- Closes the belt room in the side of a welding robot's forearm against spatter and dust. It is taken off to change the belt.
- Datum: the wrist axis and the joint face; x forward, y up, z outward.
- The beam's edge runs round arcs: radius 48 at (0, 0); hollow radius 402 about (−225, 418); radius 36 at (−435, 2); radius 28 at (−443, −76); radius 598 about (−300, 493). Its rim is 6 mm wide and carries a 0.5 mm gasket.
- M4 threads in the beam at (−464, −36), (−434, 31), (−280, 13), (−140, 18), (−46, 31), (−46, −54), (−160, −80), (−276, −97).
- Pulleys at (0, 0) and (−423, −72), 26 mm across, stand out to z = 12.
- Load: knocks and hot spatter.
- 300 yearly.

At 519 mm long with curved edges and screw bosses inside, this is a shell to cast. Hot spatter speaks against plastic. Three hundred a year suits a sand pattern, so it is A356 with 4 mm walls and 1.5° of draft, faced at the joint and drilled.

The outline repeats the beam's edge, so the two run on without a step, and the 4 mm wall sits within the 6 mm rim. The shell is 18 mm high. Less the 4 mm roof, 14 mm remain inside, which clears the pulleys by 2 mm. The outer edge is rounded to 9 mm, so that the forearm slides off a workpiece instead of catching on it.

Eight bosses, 14 mm across, stand on the joint face over the threads. Each screw clamps 8 mm of metal, and its head lies in an 8 mm hole below the surface, out of the spatter's way. The bosses carry the clamping force straight to the beam, so the thin roof isn't bent.

The model, in build123d:

```python
"""Near forearm cover. The wrist axis is at x = 680, y = 0, and the joint face at z = 0."""

import functools
import math
from build123d import *

def upper(z, x=0, y=0):
    return Plane((x, y, z), (1, 0, 0), (0, 0, 1))


def under(z, x=0, y=0):
    return Plane((x, y, z), (1, 0, 0), (0, 0, -1))


def flipped(points):
    """Points of an upper face as an under face has them."""
    return [(u, -v) for u, v in points]


CLEARANCE = {3: 3.4, 4: 4.5, 5: 5.5, 6: 6.6, 8: 9, 10: 11, 16: 18}
CAP_HEAD = {3: (5.5, 2.5), 4: (7, 3), 5: (8.5, 4), 6: (10, 5), 8: (13, 6), 10: (16, 8)}  # ISO 4762: head, key
DRAFT = 1.5
FOREARM_LENGTH = 680
COVER_WALL = 4
COVER_GRIP = 8
COVER_BOSS = 14
BEAM = [(237, -76, 30), (380, 493, 600), (FOREARM_LENGTH, 0, 50), (455, 418, -400), (245, 2, 38)]
BEAM_Y = 74
FOREARM_COVER_H = 18
COVER_POINTS = [(216, -36), (246, 31), (400, 13), (540, 18), (634, 31), (634, -54), (520, -80), (404, -97)]


def outline(discs, inset=0.0):
    """The closed line that runs anticlockwise round discs (u, v, radius); a negative radius is a hollow."""
    discs = [(Vector(u, v), r - inset) for u, v, r in discs]
    normals = []
    for (a, ra), (b, rb) in zip(discs, discs[1:] + discs[:1]):
        normals.append(math.atan2((b - a).Y, (b - a).X) - math.acos((ra - rb) / (b - a).length))
    edges = []
    for k, (centre, r) in enumerate(discs):
        start, way = normals[k - 1], math.copysign(1, r)
        turn = way * (way * (normals[k] - start) % math.tau)
        arc = [centre + Vector(math.cos(start + turn * f), math.sin(start + turn * f)) * r for f in (0, 0.5, 1)]
        following, r_next = discs[(k + 1) % len(discs)]
        edges += [Edge.make_three_point_arc(*arc), Edge.make_line(arc[2], following + Vector(math.cos(normals[k]), math.sin(normals[k])) * r_next)]
    return Wire(edges)


def lean(height):
    return abs(height) * math.tan(math.radians(DRAFT))


def pad(plane, discs, height, edge=0.0, inset=0.0, crown=None):
    """An outline raised from a plane with draft, or lofted to a smaller crown, and rounded at its top edge."""
    top = plane.offset(height)
    solid = Solid.make_loft([plane * outline(discs, inset), top * (outline(crown) if crown else outline(discs, inset + lean(height)))], ruled=True)
    rim = [e for e in solid.edges() if abs(top.to_local_coords(e @ 0.5).Z) < 1e-4]
    return solid.fillet(edge, rim) if edge else solid


def turned(profile, plane=Plane.XY):
    """A solid of revolution about the plane's normal; corners are (diameter, height) and may carry a radius."""
    corners = [Vector(p[0] / 2, 0, p[1]) for p in profile]
    face = Face(Wire.make_polygon(corners))
    for corner, p in zip(corners, profile):
        if len(p) > 2:
            face = face.fillet_2d(p[2], [face.vertices().sort_by_distance(corner)[0]])
    return plane * Solid.revolve(face, 360, Axis.Z)


def rod(plane, d, start, end, at=(0, 0)):
    return Solid.make_cylinder(d / 2, abs(end - start), Plane(plane.from_local_coords((*at, min(start, end))), plane.x_dir, plane.z_dir))


def boss(plane, d, height, at=(0, 0)):
    """A drafted round boss whose top lies in the plane."""
    return turned([(0, 0), (d, 0), (d + 2 * lean(height), -height), (0, -height)], Plane(plane.location * Pos(*at)))


def holes(plane, points, d, depth, above=0.0):
    return [rod(plane, d, -depth, above, p) for p in points]


def cover_shell(discs, height, edge, points, inset=0.0, crown=None, ribs=()):
    inner = crown and [(u, v, r - COVER_WALL) for u, v, r in crown]
    room = pad(Plane.XY, discs, height - COVER_WALL, edge - COVER_WALL + 1, inset + COVER_WALL + bool(crown), inner)
    with BuildPart() as shell:
        add(pad(Plane.XY, discs, height, edge, inset, crown))
        add(room.cut(*(boss(under(-1), COVER_BOSS, height + 2, p) for p in flipped(points)), *(pad(upper(height), rib, -height - 1) for rib in ribs)), mode=Mode.SUBTRACT)
    return shell.part


def cover_holes(points, height):
    return holes(upper(COVER_GRIP), points, CLEARANCE[4], COVER_GRIP) + holes(upper(COVER_GRIP), points, CAP_HEAD[4][0] + 1, 0, height)


@functools.cache
def forearm_cover_skin():
    return cover_shell(BEAM, FOREARM_COVER_H, 9, COVER_POINTS, lean(BEAM_Y))


with BuildPart() as cover:
    add(forearm_cover_skin())
    add(cover_holes(COVER_POINTS, FOREARM_COVER_H), mode=Mode.SUBTRACT)

result = cover.part
```
